A magnet scanner's frame has a floor and two side walls, and this part closes and ties them at the front. Heights are from the floor's underside, x from mid-width.

- The floor's front edge is 20 mm thick and 510 mm wide, with M6 threads at x 0, ±100 and ±200 and 6 mm dowels at ±150, all at height 10.
- The side walls are 20 mm thick at x ±240 and reach height 87 at the front. Each has M6 threads at heights 38 and 68 and a dowel at 53.
- A table 376 mm wide passes over this part. Its underside is at height 66, and it travels 5 mm past the front face.
- Nothing may stand proud of the front, where the operator leans.
- Required: 25 a year.

The part has to reach the top of the side walls yet let the table pass, so its outline is a shallow U. The ends are 87 mm high, like the walls. The middle drops to 47 mm, which leaves 19 mm under the table. That low stretch is 404 mm wide, and its corners have a 6 mm radius for the cutter. From there the edges slope out to 456 mm at the top, which keeps them more than 20 mm from the table's edges.

I mill it from 20 mm 6061 plate. The thickness lets the M6 heads seat 7 mm below the front face, so they end 1 mm under it, and still leaves 13 mm to clamp. Nine screws hold it. The four dowel holes go right through, so they can be reamed together with the floor and walls once the frame is square, and the dowels are driven flush.

CAD program (CadQuery, mm):

```python
"""Front plate."""

import cadquery as cq

CLEAR = {1.6: 1.8, 2.5: 2.9, 3: 3.4, 4: 4.5, 5: 5.5, 6: 6.6}
COUNTERBORE = {2.5: 5, 3: 6, 4: 8, 5: 10, 6: 11}
PRESS = 0.01
FRAME_W = 510
BASE_T = 20
FRONT_T = 20
SIDE_X = 240
SILL_H, FRONT_LOW_H, FRONT_LOW_W, FRONT_OPEN_W = 87, 47, 404, 456
WAIST_R = 6
FRAME_BORE = 7
FRAME_DOWEL = 6
FRONT_BASE_SCREWS = [(100 * k, BASE_T / 2) for k in range(-2, 3)]
FRONT_BASE_DOWELS = [(s * 150, BASE_T / 2) for s in (-1, 1)]
SIDE_FRONT_SCREWS, SIDE_FRONT_DOWEL = (38, 68), 53


def on_sides(zs):
    return [(s * SIDE_X, z) for s in (-1, 1) for z in zs]


FRONT_SCREWS = FRONT_BASE_SCREWS + on_sides(SIDE_FRONT_SCREWS)
FRONT_DOWELS = FRONT_BASE_DOWELS + on_sides([SIDE_FRONT_DOWEL])

low = [(s * FRONT_LOW_W / 2, FRONT_LOW_H) for s in (1, -1)]
outline = [
    (-FRAME_W / 2, 0),
    (FRAME_W / 2, 0),
    (FRAME_W / 2, SILL_H),
    (FRONT_OPEN_W / 2, SILL_H),
    *low,
    (-FRONT_OPEN_W / 2, SILL_H),
    (-FRAME_W / 2, SILL_H),
]

plate = (
    cq.Workplane("XZ")
    .polyline(outline)
    .close()
    .extrude(-FRONT_T)
    .edges("|Y")
    .filter(lambda e: abs(e.Center().z - FRONT_LOW_H) < 0.01)
    .fillet(WAIST_R)
)
plate = plate.pushPoints(FRONT_SCREWS).cboreHole(CLEAR[6], COUNTERBORE[6], FRAME_BORE)
# Holes that grip their dowels.
plate = plate.pushPoints(FRONT_DOWELS).hole(FRAME_DOWEL - PRESS)

result = plate
```
